Job: insulate the front half of a stepper stator from its winding, and guide the wire between coils. The datum is the stator's front end face, with radii from the shaft axis.

The stator has eight stems 3.2 mm wide. The slots between them run from 13.9 to 18.8 mm, with 1.3 mm mouths toward the bore. Those distances are to flat walls; the slots' corners are rounded 1.2 mm at the stems' inner ends and 0.3 mm elsewhere. Cover 11.25 mm of their depth; another piece covers the rest.

A needle winds 36 turns a pole in place, six layers of 0.44 mm wire at 0.45 mm pitch. Its tip reaches out to 17.9 mm and must pass freely along the slots and over the pole ends. Links from a coil to the next but one must stay outside that path.

The end cap leaves an eight-sided room, 19.4 mm from axis to wall and 5.7 mm deep, round a hub of 25.7 mm that widens to 26.1 mm at the floor. Wire may reach 120 °C. Yearly need: 500,000.

One moulding in heat-stabilised PA6 can line all eight slots at once, since they all run the same way.

The liners are 11.25 mm long and enter with 0.03 mm of play. With 0.5° of draft their walls go from 0.87 mm at the root to 0.67 mm at the tip. They stay open at the slot mouths for the needle.

Over each stem lies a saddle 0.9 mm high, with 0.6 mm radii so that the wire bends gently. Six layers reach 0.9 + 5 x 0.45 + 0.44 = 3.6 mm. The lips toward the bore are 4.4 mm high and the outer wall 3.8 mm, so both hold the coil in. The lips start 13.4 mm from the axis, clear of the hub.

Eight pins, 1.4 mm thick, stand in the wall's corners from 18.4 mm outward, 0.5 mm beyond the needle. The links run behind them, on top of the wall. At 5.2 mm high, the pins clear the cap by 0.5 mm.

The part in CadQuery (millimetres):

```python
"""Front former."""

import math
import cadquery as cq

SHEET = 0.5
STATOR_SHEETS = 45
STATOR_LENGTH = STATOR_SHEETS * SHEET
POLES = 8
POLE_ANGLE = 360 / POLES
YOKE = 18.8  # from the axis to the slot's outer wall
SHOE_BACK = 13.9  # from the axis to the slot's inner wall
STEM = 3.2
SLOT_MOUTH = 1.3  # lets the winding needle through
SLOT_CORNER = 0.3
SHOE_FILLET = 1.2  # the stator's rounding between stem and shoe, which the liner follows
LINER = 0.9
LINER_PLAY = 0.03
LINER_LENGTH = STATOR_LENGTH / 2  # the two formers meet in the middle of the stack
LINER_CORNER = 0.25
FORMER_DRAFT = 0.5
FORMER_OUTSIDE = 18.9
FRONT_WALL_HEIGHT = 3.8
SADDLE_EDGE = 0.6
LIP_R, LIP_FOOT, LIP_HEIGHT, LIP_CHAMFER = 13.4, 12.8, 4.4, 2
NEEDLE_REACH = YOKE - LINER  # of the winding needle's tip from the axis; its lanes along the slots and over the poles' ends stay free
POST_D = 1.4
POST_R = NEEDLE_REACH + 0.5 + POST_D / 2  # the guide pins stand in the wall's corners
GUIDE_PIN_HEIGHT = 5.2
COIL_R = (SHOE_BACK + YOKE) / 2


def lean(height, angle):
    return height * math.tan(math.radians(angle))


def octagon(inradius, z=0):
    radius = inradius / math.cos(math.radians(POLE_ANGLE / 2))
    angles = [math.radians((k + 0.5) * POLE_ANGLE) for k in range(POLES)]
    return (
        cq.Workplane("XY", origin=(0, 0, z))
        .polyline([(radius * math.cos(a), radius * math.sin(a)) for a in angles])
        .close()
    )


def slot_corners(inset=0):
    """The six corners of the winding slot that lies about +y."""
    inner, outer, side = SHOE_BACK + inset, YOKE - inset, STEM / 2 + inset
    a = math.radians(POLE_ANGLE / 2)
    half = [(y * math.sin(a) - side * math.cos(a), y * math.cos(a) + side * math.sin(a)) for y in (inner, outer)]
    tips = [(0, y / math.cos(a)) for y in (inner, outer)]
    return [tips[0], *half, tips[1], *((-x, y) for x, y in half[::-1])]


def slot_outline(inset, corner, at_shoe):
    corners = slot_corners(inset)
    return (
        cq.Sketch()
        .polygon([*corners, corners[0]])
        .vertices("not <Y")
        .fillet(corner)
        .reset()
        .vertices("<Y")  # the two between stem and shoe
        .fillet(at_shoe)
        .reset()
    )


def slot_liner():
    taper = lean(LINER_LENGTH, FORMER_DRAFT)
    liner = (
        cq.Workplane("XY")
        .placeSketch(slot_outline(LINER_PLAY, SLOT_CORNER, SHOE_FILLET - LINER_PLAY))
        .extrude(-LINER_LENGTH, taper=FORMER_DRAFT)
    )
    cavity = (
        cq.Workplane("XY", origin=(0, 0, -LINER_LENGTH))
        .placeSketch(slot_outline(LINER - taper, LINER_CORNER, LINER_CORNER))
        .extrude(LINER_LENGTH, taper=FORMER_DRAFT)
    )
    mouth = (  # open toward the slot's mouth
        cq.Workplane("XZ")
        .polyline([
            (-SLOT_MOUTH / 2, 0),
            (-SLOT_MOUTH / 2 - taper, -LINER_LENGTH),
            (SLOT_MOUTH / 2 + taper, -LINER_LENGTH),
            (SLOT_MOUTH / 2, 0),
        ])
        .close()
        .extrude(-COIL_R - 1)
    )
    return liner.cut(cavity).cut(mouth)


def pole_end():
    """The saddle that the wire runs over, and the lip that keeps it out of the bore."""
    back = SHOE_BACK + LINER
    half = lean(back, POLE_ANGLE / 2)
    mouth = SLOT_MOUTH / 2 / math.cos(math.radians(POLE_ANGLE / 2))
    foot = lean(LIP_FOOT, POLE_ANGLE / 2) - mouth
    arc_end = math.sqrt(LIP_R**2 - LIP_FOOT**2)
    lip = (
        cq.Workplane("XY")
        .moveTo(arc_end, LIP_FOOT)
        .lineTo(foot, LIP_FOOT)
        .lineTo(half - mouth, back)
        .lineTo(mouth - half, back)
        .lineTo(-foot, LIP_FOOT)
        .lineTo(-arc_end, LIP_FOOT)
        .threePointArc((0, LIP_R), (arc_end, LIP_FOOT))
        .close()
        .extrude(LIP_HEIGHT, taper=FORMER_DRAFT)
    )
    chamfers = (
        cq.Workplane("XZ")
        .pushPoints([(-half, LIP_HEIGHT), (half, LIP_HEIGHT)])
        .polygon(4, 2 * LIP_CHAMFER + SLOT_MOUTH)
        .extrude(-COIL_R)
    )
    saddle = (
        cq.Workplane("XY", origin=(0, SHOE_BACK, 0))
        .box(STEM + 2 * LINER, YOKE - LINER / 2 - SHOE_BACK, LINER, centered=(True, False, False))
        .edges("|Y and >Z")
        .fillet(SADDLE_EDGE)
    )
    return lip.cut(chamfers).union(saddle)


def former(wall_height):
    """z = 0 lies on the stator's end; the liners reach into its slots toward -z."""
    inside = octagon(YOKE - LINER + lean(wall_height, FORMER_DRAFT), wall_height).extrude(-wall_height, taper=FORMER_DRAFT)
    body = octagon(FORMER_OUTSIDE).extrude(wall_height, taper=FORMER_DRAFT).cut(inside)
    end, liner = pole_end(), slot_liner()
    for k in range(POLES):
        body = body.union(end.rotate((0, 0, 0), (0, 0, 1), k * POLE_ANGLE))
    for k in range(POLES):
        body = body.union(liner.rotate((0, 0, 0), (0, 0, 1), (k + 0.5) * POLE_ANGLE))
    return body


# pins that lead the wire from coil to coil along the top of the wall
pins = (
    cq.Workplane("XY")
    .polarArray(POST_R, POLE_ANGLE / 2, 360, POLES)
    .circle(POST_D / 2)
    .extrude(GUIDE_PIN_HEIGHT, taper=FORMER_DRAFT)
)

result = former(FRONT_WALL_HEIGHT).union(pins)
```
